Closes one end of a pitch-changing module. Datum: cam axis, on the face against the body; x across, y up.

- Body: 102 wide, from y = −35 to 30. M5 threads at (±44, 23) and (±44, −28); 4 mm dowels at (±44, 0), standing out 6.
- Cam: its 50 mm drum enters 2 mm. Its floating bearing, 24 × 6, lies 3.25 to 9.25 out.
- Four 5 mm rods at (±15.5, 43) and (±36, 43), fed in from outside, then locked.
- Sliders come within 0.26 mm of the inner face. Their tool faces, at y = 55, must stay highest.
- Outside: a 10 mm stop pin at (0, 32), hit by 600 N 18 mm beyond the outer face; two sensors, M3 at radii 18.5 and 37.5, 21.5° either side of vertical; a cover, M4 at (±44.5, 45) and (±33, −29.5); a lead clip, M4 at (28.5, 6).
- 300 a year, dry indoor use.

What matters here is that the rods lie parallel to the cam, so the bearing bore, rod holes and dowel holes are finished in one set-up. That suits a plate milled from 6061-T6.

It is 10 mm thick. A 52 mm recess, 2.5 deep, takes the drum's end with 1 mm all round, and the 24.02 mm bore beyond it lets the bearing's outer ring slide. The top is at y = 52, 3 mm below the tool faces, and M4 set screws go straight down from it onto the rods.

The stop pin loads the plate hardest. 600 N acts 23 mm from the middle of a 9.5 mm seat; 13,800/(10 × 9.5²/6) plus 6 gives a peak of about 100 MPa on the hole's wall. The pin's press fit adds to that, so this seat is to be tested. The pin's hole stays 1 mm outside the recess and so keeps its full depth.

The inner sensor threads break into the recess and are drilled through. The body's screw heads are sunk 5.5 mm so that the cover seats flat.

The model, in CadQuery:

```python
"""Idle plate. The face against the body is z = 0."""

import math
import cadquery as cq

THREAD_PITCH = {2: 0.4, 3: 0.5, 4: 0.7, 5: 0.8}
CLEARANCE = {2: 2.4, 3: 3.4, 4: 4.5, 5: 5.5}
COUNTERBORE = {2: 4.2, 4: 8, 5: 9.5}
RUN_OUT = 2  # pitches of drilled hole under a thread
POINT_ANGLE = 140
LEAD_IN = 0.3
EDGE = 0.4
SLIP = 0.02  # a hole that a bought pin, rod or ring slides into is this much larger
DOWEL_D = 4
M5_SINK = 5.5


def mirrored(*points):
    """Each point and its twin across the middle."""
    return [(side * x, y) for x, y in points for side in (1, -1)]


WIDTH = 102
BELOW, DECK = 35, 30  # underside and top, from the cam's axis
BODY_CORNER = 1
BOSS = 14
BOSS_X = WIDTH / 2 - BOSS / 2
BODY_SCREWS = mirrored((BOSS_X, DECK - BOSS / 2), (BOSS_X, BOSS / 2 - BELOW))
BODY_DOWELS = mirrored((BOSS_X, 0))
ROD_D = 5
ROD_RISE = 43
ROD_OUTER, ROD_INNER = 36, 15.5
RODS = (ROD_OUTER, ROD_INNER, -ROD_INNER, -ROD_OUTER)
PLATE_TOP, PLATE_CHAMFER = 52, 2
IDLE_T = 10
RECESS_D, RECESS_DEPTH = 52, 2.5  # the drum's ends turn in the plates
CAP_SCREWS = mirrored((44.5, 45), (33, -29.5))
IDLE_THREAD = 7.1
FLOATING_D = 24
STOP_R = 32
STOP_SEAT_D = 10
FLAG_R = 28
SENSOR_HOLES = 19
SENSOR_ANGLE = 21.5  # each side of the stop pin
INNER_SENSOR_SCREWS, OUTER_SENSOR_SCREWS = (mirrored((r * math.sin(math.radians(SENSOR_ANGLE)), r * math.cos(math.radians(SENSOR_ANGLE))))
                                            for r in (FLAG_R - SENSOR_HOLES / 2, FLAG_R + SENSOR_HOLES / 2))
SENSOR_THREAD = 6.5
LEAD_DROP = 38
P_CLIP_REACH = 9.5
INNER_CLIP = (LEAD_DROP - P_CLIP_REACH, 6)


def turned(*outline):
    """The solid of an outline of (radius, z) points turned about Z."""
    return cq.Workplane("XZ").polyline(outline).close().revolve(360, (0, 0, 0), (0, 1, 0))


def on_face(normal, points, tool):
    """Copies of a hole's solid that enter a face with this outward normal."""
    places = [cq.Plane(origin=point, normal=normal).location for point in points]
    return cq.Workplane().newObject([tool.val().moved(place) for place in places])


def on_front(z, points, tool):
    return on_face((0, 0, 1), [(x, y, z) for x, y in points], tool)


def on_back(z, points, tool):
    return on_face((0, 0, -1), [(x, y, z) for x, y in points], tool)


def point_of(d):
    """Length of a drill's point."""
    return d / 2 / math.tan(math.radians(POINT_ANGLE / 2))


def hole(d, *further):
    """The solid of a hole with a chamfered mouth; further: its outline on from there, as (radius, z)."""
    return turned((0, 0), (d / 2 + LEAD_IN, 0), (d / 2, -LEAD_IN), *further)


def through(d, thickness):
    return hole(d, (d / 2, LEAD_IN - thickness), (d / 2 + LEAD_IN, -thickness), (0, -thickness))


def blind(d, depth, drill, drilled):
    return hole(d, (d / 2, -depth), (drill / 2, -depth), (drill / 2, -drilled), (0, -drilled - point_of(drill)))


def tap_drill(m, depth):
    """Diameter and depth of the drilled hole for a thread."""
    return m - THREAD_PITCH[m], depth + RUN_OUT * THREAD_PITCH[m]


def tapped(m, depth):
    return blind(m, depth, *tap_drill(m, depth))


def counterbored(m, sink, thickness):
    return hole(COUNTERBORE[m], (COUNTERBORE[m] / 2, -sink), (CLEARANCE[m] / 2, -sink), (CLEARANCE[m] / 2, -thickness), (0, -thickness))


def plate_outline():
    """Corners of the plate."""
    side = WIDTH / 2
    half = [(side - BODY_CORNER, -BELOW), (side, BODY_CORNER - BELOW), (side, PLATE_TOP - PLATE_CHAMFER), (side - PLATE_CHAMFER, PLATE_TOP)]
    return half + [(-x, y) for x, y in half[::-1]]


def slab(outline, z0, z1):
    """A plate with the edges of both faces broken."""
    return (
        cq.Workplane("XY", origin=(0, 0, z0))
        .polyline(outline).close()
        .extrude(z1 - z0)
        .faces("<Z or >Z").edges().chamfer(EDGE)
    )


result = (
    slab(plate_outline(), -IDLE_T, 0)
    .cut(on_front(0, [(0, 0)], hole(RECESS_D, (RECESS_D / 2, -RECESS_DEPTH), (0, -RECESS_DEPTH))))
    .cut(on_back(-IDLE_T, [(0, 0)], through(FLOATING_D + SLIP, IDLE_T - RECESS_DEPTH)))
    .cut(on_back(-IDLE_T, [(x, ROD_RISE) for x in RODS], through(ROD_D + SLIP, IDLE_T)))
    .cut(on_back(-IDLE_T, BODY_DOWELS, through(DOWEL_D + SLIP, IDLE_T)))
    .cut(on_back(-IDLE_T, [(0, STOP_R)], hole(STOP_SEAT_D, (STOP_SEAT_D / 2, -IDLE_T), (0, -IDLE_T))))
    .cut(on_back(-IDLE_T, BODY_SCREWS, counterbored(5, M5_SINK, IDLE_T)))
    .cut(on_back(-IDLE_T, [*CAP_SCREWS, INNER_CLIP], tapped(4, IDLE_THREAD)))
    .cut(on_back(-IDLE_T, OUTER_SENSOR_SCREWS, tapped(3, SENSOR_THREAD)))
    .cut(on_back(-IDLE_T, INNER_SENSOR_SCREWS, hole(3, (1.5, -IDLE_T), (0, -IDLE_T))))
    .cut(on_face((0, 1, 0), [(x, PLATE_TOP, -IDLE_T / 2) for x in RODS],  # set screws on the rods
                 hole(4, (2, ROD_RISE - PLATE_TOP), (0, ROD_RISE - PLATE_TOP))))
)
```
